The front of a tool changer's lock is an open mouth, 28.9 mm across and 15.1 deep, through which a piston rod moves 14.3 mm. This part rides on the rod and keeps dirt out at both ends of the stroke, while the room behind it still breathes. With the rod forward, measured from the mouth's front face, the rod ends at +1.2 in a neck of 17.96 mm, 1.8 long. An M6 screw reaches 7.8 mm beyond that end, and a 2.5 mm dowel, 6 mm off the axis, stands 5 mm out of it. Tools may knock the part in a careless docking, in oil and coolant mist; 400 are made a year.

Knocks ask for tough steel but nothing rolls on it, so 42CrMo4 as sold, at about 30 HRC, does without heat treatment. It is turned from bar, reamed for the dowel and blackened.

Two bands of 28.6 mm do the closing. The rear one stands at the mouth's edge with the rod forward, the front one inside it with the rod back; each leaves 0.15 mm all round to breathe. Between them the waist is 26.8, so in mid-stroke only the rear band runs close to the mouth's wall, still with its 0.15 mm. The face stands 14.6 out when forward and 0.3 when back, which shows the lock's state when no tool is docked.

An 18 mm socket, 1.8 deep, centres it on the neck. The M6 thread is 9.4 deep, 1.6 more than the screw reaches. The dowel is tight here and stops the part turning with its screw.

The model, in CadQuery:

```python
"""Pilot head, drawn with the rod forward. z points from the robot toward the tool; z = 0 lies 7.2 mm behind the mouth's front face."""

import math
import cadquery as cq


def polar(diameter, angle):
    return diameter / 2 * math.cos(math.radians(angle)), diameter / 2 * math.sin(math.radians(angle))


EDGE = 0.3  # broken edges
REAM_STOCK, REAM_SHORT = 0.2, 0.6  # a reamed hole ends in a short length of its pilot drilling
TAP_DRILL = {2: 1.6, 3: 2.5, 4: 3.3, 6: 5.0, 8: 6.8}
HEAD_D, HEAD_Z, HEAD_CHAMFER = 28.6, 21.8, 0.9
HEAD_RIM_Z = 18.8
HEAD_WAIST_D, HEAD_WAIST_Z = 26.8, 12.1
HEAD_COLLAR_Z, HEAD_BACK_Z = 7.4, 6.6
HEAD_SEAT_D = 18  # takes the piston's neck
HEAD_M = 6
HEAD_THREAD = 9.4
HEAD_DRILL = 11
PIN_D = 2.5
PIN_CIRCLE = 12
PIN_ANGLE = 30
PIN_DEPTH = 6
NECK_END_Z = 8.4
HEAD_LINE = [
    (HEAD_D - 2 * HEAD_CHAMFER, HEAD_Z), (HEAD_D, HEAD_Z - HEAD_CHAMFER), (HEAD_D, HEAD_RIM_Z), (HEAD_WAIST_D, HEAD_RIM_Z - (HEAD_D - HEAD_WAIST_D) / 2),
    (HEAD_WAIST_D, HEAD_WAIST_Z), (HEAD_D, HEAD_COLLAR_Z), (HEAD_D, HEAD_BACK_Z + EDGE), (HEAD_D - 2 * EDGE, HEAD_BACK_Z)]
HEAD_SEAT_LINE = [(HEAD_SEAT_D + 2 * EDGE, HEAD_BACK_Z), (HEAD_SEAT_D, HEAD_BACK_Z + EDGE), (HEAD_SEAT_D, NECK_END_Z)]


def half_section(outline):
    """The half section of a turned piece."""
    return cq.Workplane("XZ").polyline([(d / 2, z) for d, z in outline]).close()


def behind(diameter, angles):
    """Places on a circle, on a face that looks toward the robot."""
    return [polar(diameter, -angle) for angle in angles]  # y points down on such a face


neck_end = cq.Workplane(cq.Plane(origin=(0, 0, NECK_END_Z), xDir=(1, 0, 0), normal=(0, 0, -1)))

head = (
    half_section([(0, HEAD_Z)] + HEAD_LINE + HEAD_SEAT_LINE + [(0, NECK_END_Z)])
    .revolve(360, (0, 0), (0, 1))
    .copyWorkplane(neck_end)
    .pushPoints([(0, 0)])
    .cskHole(HEAD_M, HEAD_M + 2 * EDGE, 90, HEAD_THREAD)
    .pushPoints([(0, 0)])
    .hole(TAP_DRILL[HEAD_M], HEAD_DRILL)
    .pushPoints(behind(PIN_CIRCLE, [PIN_ANGLE]))
    .cskHole(PIN_D, PIN_D + 2 * EDGE, 90, PIN_DEPTH)
    .pushPoints(behind(PIN_CIRCLE, [PIN_ANGLE]))
    .hole(PIN_D - REAM_STOCK, PIN_DEPTH + REAM_SHORT)
)

result = head
```
